In a toy drone the battery hangs under the circuit board, and something must hold it there and keep its soft pouch off the solder joints and small parts on the board's underside.

Sizes are in mm, from the body's centre at floor level. The board's underside is at z 12.5. The cell is 14.6 (x) by 16 (y), centred at (1.6, 1.1), with its top face at z 11.0 and rounded edges. A socket's solder tails reach in to x -5.8 at board level and must stay free. The cell weighs 3.3 g, swells a little as it ages, and gets jolted when the drone falls. The line worker places it by hand without tools. We need 200,000 a year.

Holding, cushioning and covering can be one job for a soft pad with adhesive on both faces: EVA foam, cut on a steel-rule die.

It is 1.5 mm thick and fills the space between board and cell. The foam yields where a part stands up from the board, and gives the pouch room to swell.

The plan is 13.6 x 14 mm with 1 mm corners. Centred at (1.8, 1.1), it stays inside the cell's outline on every side, and its edge at x -5.0 keeps 0.8 mm from the solder tails. The cell's weight, 0.032 N on about 170 mm² of flat pouch, is under 0.2 kPa on the adhesive, so falls will decide whether it holds; that is to be tested.

The model, in CadQuery:

```python
"""Foam pad. The origin is the middle of its lower face, which lies at (1.8, 1.1, 11.0) in the drone."""

import cadquery as cq

FOAM_L = 13.6
FOAM_W = 14
FOAM_T = 1.5
FOAM_CORNER = 1
length = FOAM_L
width = FOAM_W
thickness = FOAM_T

pad = (
    cq.Workplane("XY")
    .rect(length, width)
    .extrude(thickness)
    .edges("|Z")
    .fillet(FOAM_CORNER)
)

result = pad
```
